Positions are measured along the pin from the fork's middle.

- The boom of a spraying robot tilts on this pin, 52° in all.
- Fork: two cheeks from 85 to 125 mm on each side, bored 40 mm. Each can take an M10 screw from the rear at 105 mm. The pin mustn't turn in them.
- Boom: a taper roller bearing on each side, 40 mm bore, from 140 to 159 mm. Their play must be set from the left end.
- Seals run on 40 mm at 131 to 138 mm on both sides. On the right, one runs on 50 mm at 160 to 168 mm; on the left a loose collar, from 159 to 170 mm, does that.
- A sensor's 10 mm shaft enters the right end as far as 158 mm and turns with the pin.
- Each bearing pushes with up to 47 kN.
- The pin goes in from the right. 20 a year.

Each bearing sits outside its cheek, so the pin is a short cantilever: 47 kN × 24.5 mm = 1.15 kN m at the cheek's face. On a 40 mm section that is 183 MPa, which 42CrMo4 carries with a good margin.

The pin is turned from bar and its journal is ground to 39.98 mm. That slides through the cheeks and lets the left bearing move while its play is set. It is ground right out to the thread's relief, at 163 mm on the left. A bearing's bore may be as small as 39.988 mm, so a rim left there at 40.00 mm would be up to 0.012 mm too big and could stick on the way in. The thread, cut to 6g, measures 39.97 mm at most over its crests, and passes too. A 50 mm head on the right holds one bearing and carries the outer seal. On the left an M40 × 1.5 thread takes a nut, which draws both bearings together through the collar.

Two milled flats, 1.5 mm deep at 105 mm on each side, take the screws in the cheeks, so the pin can't turn. The head is bored 10 mm for the sensor's shaft, with a cross hole for an M4 set screw.

CAD program (CadQuery, mm):

```python
"""Pivot pin. Runs through both cheeks, where two set screws bear on its flats. The nut on its M40 x 1.5 sets the taper rollers."""

import cadquery as cq

ENCODER_SHAFT = 10
PIVOT_D, PIVOT_ROLLER, PIVOT_PIN_X = 40, (40, 68, 19), 105
PIVOT_SEAT = 140
PIVOT_FLAT = 18.5
PIVOT_NUT_X = 170
PIVOT_END = 184
PAD_X = 168
SIDES = (-1, 1)

PIVOT_JOURNAL, PIVOT_HEAD = PIVOT_D - 0.02, PIVOT_SEAT + PIVOT_ROLLER[2]

r, end = PIVOT_JOURNAL / 2, PAD_X + 8

pin = (
    cq.Workplane("XZ")
    .polyline([
        (0, -PIVOT_END),
        (PIVOT_D / 2 - 1.5, -PIVOT_END), (PIVOT_D / 2, 1.5 - PIVOT_END),
        (PIVOT_D / 2, 3 - PIVOT_NUT_X), (18.8, 3 - PIVOT_NUT_X),
        (18.8, 7 - PIVOT_NUT_X), (r, 7 - PIVOT_NUT_X),
        (r, PIVOT_HEAD),
        (25 - 1, PIVOT_HEAD), (25, PIVOT_HEAD + 1),
        (25, end - 1), (25 - 1, end),
        (ENCODER_SHAFT / 2, end), (ENCODER_SHAFT / 2, PAD_X - 14),
        (0, PAD_X - 14),
    ])
    .close()
    .revolve(360, (0, 0), (0, 1))
)

flats = (
    cq.Workplane("XZ", origin=(0, PIVOT_FLAT, 0))
    .pushPoints([(0, s * PIVOT_PIN_X) for s in SIDES])
    .rect(2 * r, 2 * 5.2)
    .extrude(-(r + 1 - PIVOT_FLAT))
)

screw = cq.Workplane("XZ").center(0, PAD_X + 4).circle(4 / 2).extrude(-30)  # M4

result = pin.cut(flats).cut(screw)
```
